The pointed end of a toy robot's left ear has its own colour, and this piece provides it. Measured from the ear's hub, rearward and up, the ear's face ends at a line through (−30, 30), (0, 34.5), (9, 40.5) and (30, 40.5), and this end leans back 1° toward the hub for its mould. Beyond it the ear, moulded in ABS, goes on as a flat backing 1.2 mm thick, set in by 1.2 mm from the fin's outline, with a 2.4 mm peg at (10, 44.5) that ends 2.7 mm above the fin's flat back. The head's top is only 36.5 mm above the hub and its side has curved away by then, so the pointed end stands free. The piece should carry on the fin's outline and its ledge, 2.6 mm high and about 1.6 mm wide, without a step, and may reach 52 mm up. It must give small fingers and teeth no edge to lift. Yearly volume is 60,000.

The point stands free, so a child can pinch or bite it and pull. The 90 N pull of EN 71-1, spread over some 130 mm² of backing, is 0.7 MPa, and solvent-joined ABS bears several times that. The bond itself holds, so I choose ABS like the ear and join the two with solvent. It is moulded in blue, so that the colour can't be chewed off as paint could.

The tip is a cap over the backing. A pocket 1.2 mm deep takes the backing with 0.1 mm of play, and a rim about 1.1 mm wide wraps its edge, so only blue shows from the side. A blind 2.5 mm hole fits the peg and sets the position while the solvent works.

Along the joint the tip keeps 0.07 mm from the ear at the back. Both ends are drafted for their moulds, so the gap opens to about 0.22 mm at the face and shows as a fine groove between the colours. The groove ends on the backing, to which the tip is bonded, so a nail finds nothing to get under. The raised face and the ledge run on from the ear, and the point is rounded to a 3 mm radius. Above the backing the piece is solid. It draws straight from a two-plate mould.

The backing is too weak as drawn. When the point is pulled toward the head, the groove opens and only the backing joins tip and ear. 90 N some 8 mm from the groove is 720 N mm, and on 26 mm of backing 1.2 mm thick that makes about 115 MPa, where ABS breaks at about 70 MPa. The tip could snap off as a small part. The ear's backing must rise to 2.6 mm under the raised face, from 3.5 mm inside the fin's outline, and the tip's pocket with it. Some 19 mm of the joint is then 2.6 mm thick and sees about 34 MPa, and over 1 mm of blue remains above. The step sets the position, so peg and hole can go. The rest of the ear takes the same pull on a longer arm and must be checked for it too.

The part in CadQuery (millimetres):

```python
"""Left ear tip."""

from math import radians, sin, tan
import cadquery as cq

DRAFT = 1.0
EAR_DEPTH = 5.2
EAR_SLOPE = 1.5  # the fin thins toward its tip
EAR_RIM = [(-21, -21, 20.5), (21, -21, 20.5), (21, 14, 90), (15, 53.8, 3), (-21, 25, 45)]
EAR_FACE = [(-17.5, -14.5, 16), (17.5, -14.5, 16), (17.5, 14, 85), (13.4, 50.3, 1.5), (-17.5, 23.5, 42)]
EAR_TIP = [(-30, 30, 0), (0, 34.5, 0), (9, 40.5, 0), (30, 40.5, 0), (30, 60, 0), (-30, 60, 0)]
EAR_STEP, EAR_STEP_INSET = 2.6, 1.6  # the ledge round the fin's raised face
EAR_BACKING = 1.2
EAR_TIP_PEG = (10, 44.5)
PIN_D = 2.4  # locating pegs of the trims


def legs(corners):
    """Each corner with its radius and the directions to its two neighbours."""
    points = [cq.Vector(x, y, 0) for x, y, _ in corners]
    for k, (p, corner) in enumerate(zip(points, corners)):
        yield p, corner[2], (points[k - 1] - p).normalized(), (points[(k + 1) % len(points)] - p).normalized()


def inset(corners, by):
    """A counter-clockwise outline moved inward."""
    moved = []
    for p, r, back, on in legs(corners):
        a, b = cq.Vector(back.y, -back.x, 0), cq.Vector(-on.y, on.x, 0)
        q = p + (a + b) * (by / (1 + a.dot(b)))
        moved.append((q.x, q.y, r and max(r - by * (1 if on.cross(back).z > 0 else -1), 0.3)))
    return moved


def outline(corners, z=0):
    """Straights and tangent arcs through the corners."""
    bends, lift = [], cq.Vector(0, 0, z)
    for p, r, back, on in legs(corners):
        half, p = back.getAngle(on) / 2, p + lift
        bends.append((p + back * (r / tan(half)), p + (back + on).normalized() * (r / sin(half) - r), p + on * (r / tan(half)), r))
    edges = []
    for (start, middle, end, r), following in zip(bends, bends[1:] + bends[:1]):
        if r:
            edges.append(cq.Edge.makeThreePointArc(start, middle, end))
        edges.append(cq.Edge.makeLine(end, following[0]))
    return cq.Wire.assembleEdges(edges)


def prism(corners, z0, z1, draft=DRAFT):
    """The outline at z0, drawn to z1 and narrowing by the draft."""
    if not draft:
        solid = cq.Solid.extrudeLinear(outline(corners, z0), [], cq.Vector(0, 0, z1 - z0))
    else:
        top = inset(corners, abs(z1 - z0) * tan(radians(draft)))
        solid = cq.Solid.makeLoft([outline(corners, z0), outline(top, z1)], True)
    return cq.Workplane(obj=solid)


def pillow(rim, face, depth, full=0.85, slope=0, start=-3):
    """A half shell's skin, lofted from its rim at z = 0 over to a flat face at depth."""
    width, height = max(p[0] - q[0] for p, q in zip(rim, face)), depth - start
    shoulder = cq.Edge.makeBezier([
        cq.Vector(0, 0, 0),
        cq.Vector(0, full * height, 0),
        cq.Vector((1 - full) * width, height - 0.04 * width, 0),
        cq.Vector(width, height, 0),
    ])
    sections, steps = [], 24
    for k in range(steps + 1):
        point = shoulder.positionAt(k / steps)
        inward, z = point.x / width, start + point.y
        corners = [tuple(a + (b - a) * inward for a, b in zip(p, q)) for p, q in zip(rim, face)]
        section = outline(inset(corners, z * tan(radians(DRAFT))))
        sections.append(section.moved(cq.Location((0, 0, z), (1, 0, 0), -slope * max(z, 0) / depth)))
    return cq.Workplane(obj=cq.Solid.makeLoft(sections))


def ear_skin():
    beside_face = (
        cq.Workplane("XY", origin=(0, 0, EAR_STEP))
        .box(600, 600, 10 - EAR_STEP, centered=(True, True, False))
        .cut(prism(inset(EAR_RIM, EAR_STEP_INSET), EAR_STEP, EAR_DEPTH + 1, 8))
    )
    return pillow(EAR_RIM, EAR_FACE, EAR_DEPTH, slope=EAR_SLOPE, start=-1).cut(beside_face)


def ear_backing(grow=0):
    return prism(inset(EAR_RIM, 1.2 - grow), -1, EAR_BACKING, 0)


def make_left_ear_tip():
    peg = (
        cq.Workplane("XY", origin=(*EAR_TIP_PEG, 0.5))
        .circle((PIN_D + 0.1) / 2)
        .extrude(EAR_BACKING + 1.7 - 0.5)
    )
    return (
        ear_skin()
        .intersect(prism(inset(EAR_TIP, 0.05), 0, 10))
        .cut(ear_backing(0.1))
        .cut(peg)
    )


result = make_left_ear_tip()
```
